- Last of three like spur gears that carry a motor's turning to the hollow shaft of a robot's wrist.
- Datum: the shaft's free end; sizes in mm.
- Shaft: 20 across. A 5 wide key, 10 long, is centred 16 from the datum and stands 1.1 proud. A flat 0.5 deep runs from 10 to 21, a quarter turn clockwise from the key, seen from the free end.
- A ball bearing, 20 x 37 x 9, starts 23 from the datum. Its inner ring is about 25.4 across; only that ring turns with the shaft.
- Neighbouring gear: 30 teeth, module 1.5, centres 45, teeth from 0 to 9.
- Torque 2.4 N m, 3.8 at peak; up to 4,860 rpm, both ways; in grease.
- 400 wanted per year.

Like gears at 45 mm centres mean 30 teeth of module 1.5, and the face matches the neighbour's 9 mm. The load is light: 3.8 / 0.0225 = 169 N. But the teeth run at pi x 0.045 x 4,860 / 60 = 11.5 m/s, so wear decides, and the gear is hobbed from 16MnCr5 and case-hardened.

Behind the teeth a 36 mm hub leaves 8 mm of wall for an M6 set screw, placed 16 mm from the end so that it lands on the shaft's flat. The keyway lies a quarter turn away and is only 1.2 mm deep, to suit the low key. It runs right through, so it can be broached.

The last millimetre is turned down to 25 mm. This nose touches the bearing's inner ring only; a full hub would rub on the outer ring, which doesn't turn with the shaft. The bore is ground last.

CAD program (FreeCAD, mm):

```python
"""J5 gear."""

import math
import FreeCAD as App
import Part
from FreeCAD import Vector

LEAD = 0.5
LOW_KEY = (5, 3, 10)
LOW_KEY_WAY = 1.2


def polar(r, angle):
    return r * math.cos(math.radians(angle)), r * math.sin(math.radians(angle))


HUB_WALL = 8
TRAIN_MODULE, TRAIN_TEETH, TRAIN_FACE = 1.5, 30, 9  # the same for all three gears of the train
SPINDLE_END = -70
SHAFT_BEARING = (20, 37, 9)
STUB_SEAT = 32
REAR_STUB_X = SPINDLE_END + SHAFT_BEARING[2] - STUB_SEAT
STUB_KEY_Z = 16


def steps(rows, hollow=False, lead=LEAD):
    """One side of a turned profile from rows of (diameter, from, to), with lead-ins on its outer corners."""
    sign, points = (1 if hollow else -1), []
    for k, (d, a, b) in enumerate(rows):
        proud = [j not in range(len(rows)) or sign * (rows[j][0] - d) >= 2 * lead for j in (k - 1, k + 1)]
        edge = d / 2 + sign * lead
        points += [(edge, a), (d / 2, a + lead)] if proud[0] else [(d / 2, a)]
        points += [(d / 2, b - lead), (edge, b)] if proud[1] else [(d / 2, b)]
    return points


def turned(outside, inside):
    """A turned blank along z from rows of (diameter, from, to)."""
    points = [Vector(r, 0, z) for r, z in steps(outside) + steps(inside, True)[::-1]]
    profile = Part.Face(Part.makePolygon(points + [points[0]]))
    return profile.revolve(Vector(0, 0, 0), Vector(0, 0, 1), 360)


def low_keyway(d, a, b):
    """The way for a low key, along +x of a bore."""
    width = LOW_KEY[0]
    return Part.makeBox(d / 2 + LOW_KEY_WAY, width, b - a, Vector(0, -width / 2, a))


BACKLASH = 0.1


def gap_half_angle(module, teeth, r, backlash=BACKLASH):
    """Half the angle of an involute tooth gap at radius r (20 degrees)."""
    involute = lambda a: math.tan(a) - a
    base = module * teeth / 2 * math.cos(math.radians(20))
    return (math.pi * module / 2 + backlash) / (module * teeth) - involute(math.radians(20)) + involute(math.acos(min(base / r, 1)))


def gear_outline(module, teeth, z, backlash):
    """A spur gear's section, with a tooth on +x."""
    pitch = module * teeth / 2
    root, tip = pitch - 1.25 * module, pitch + module
    foot = max(pitch * math.cos(math.radians(20)), pitch - (0.85 if teeth < 60 else 1.05) * module)

    def at(r, side, n):
        angle = 360 * (n + 0.5) / teeth + side * math.degrees(gap_half_angle(module, teeth, r, backlash))
        return Vector(*polar(r, angle), z)

    edges = []
    for k in range(teeth):
        bottom = Vector(*polar(root, 360 * (k + 0.5) / teeth), z)
        edges += [
            Part.Arc(at(tip, -1, k), at(pitch, -1, k), at(foot, -1, k)).toShape(),
            Part.Arc(at(foot, -1, k), bottom, at(foot, 1, k)).toShape(),
            Part.Arc(at(foot, 1, k), at(pitch, 1, k), at(tip, 1, k)).toShape(),
            Part.LineSegment(at(tip, 1, k), at(tip, -1, (k + 1) % teeth)).toShape(),
        ]
    return Part.Face(Part.Wire(edges))


def hobbed(blank, module, teeth, a, b, backlash):
    """Cuts the teeth into a blank between two heights."""
    gear = gear_outline(module, teeth, a, backlash).extrude(Vector(0, 0, b - a))
    gaps = Part.makeCylinder(module * (teeth + 6) / 2, b - a, Vector(0, 0, a)).cut(gear)
    return blank.cut(gaps)


def tip_d(module, teeth):
    return module * (teeth + 2)


def hub_screw(blank, z):
    """The place of the M6 set screw on the +y side of a hub."""
    return Vector(0, next(d for d, a, b in blank[0] if a < z < b) / 2, z)


def make_gear(blank, module, teeth, screw, backlash=BACKLASH):
    """A spur gear from its turned blank: teeth on the largest diameter, a set screw."""
    # the seam of the turned faces lies in a tooth gap
    gear = turned(*blank).rotated(Vector(0, 0, 0), Vector(0, 0, 1), 180 / teeth)
    gear = hobbed(gear, module, teeth, *max(blank[0])[1:], backlash)
    return gear.cut(Part.makeCylinder(6 / 2, HUB_WALL + 1, hub_screw(blank, screw), Vector(0, -1, 0)))


TRAIN_TIP = tip_d(TRAIN_MODULE, TRAIN_TEETH)
J5_GEAR = [(TRAIN_TIP, 0, TRAIN_FACE), (20 + 2 * HUB_WALL, TRAIN_FACE, 22), (25, 22, SPINDLE_END - REAR_STUB_X)], [(20, 0, SPINDLE_END - REAR_STUB_X)]

part = make_gear(J5_GEAR, TRAIN_MODULE, TRAIN_TEETH, screw=STUB_KEY_Z)
part = part.cut(low_keyway(*J5_GEAR[1][0]))

result = part
Part.show(result)
```
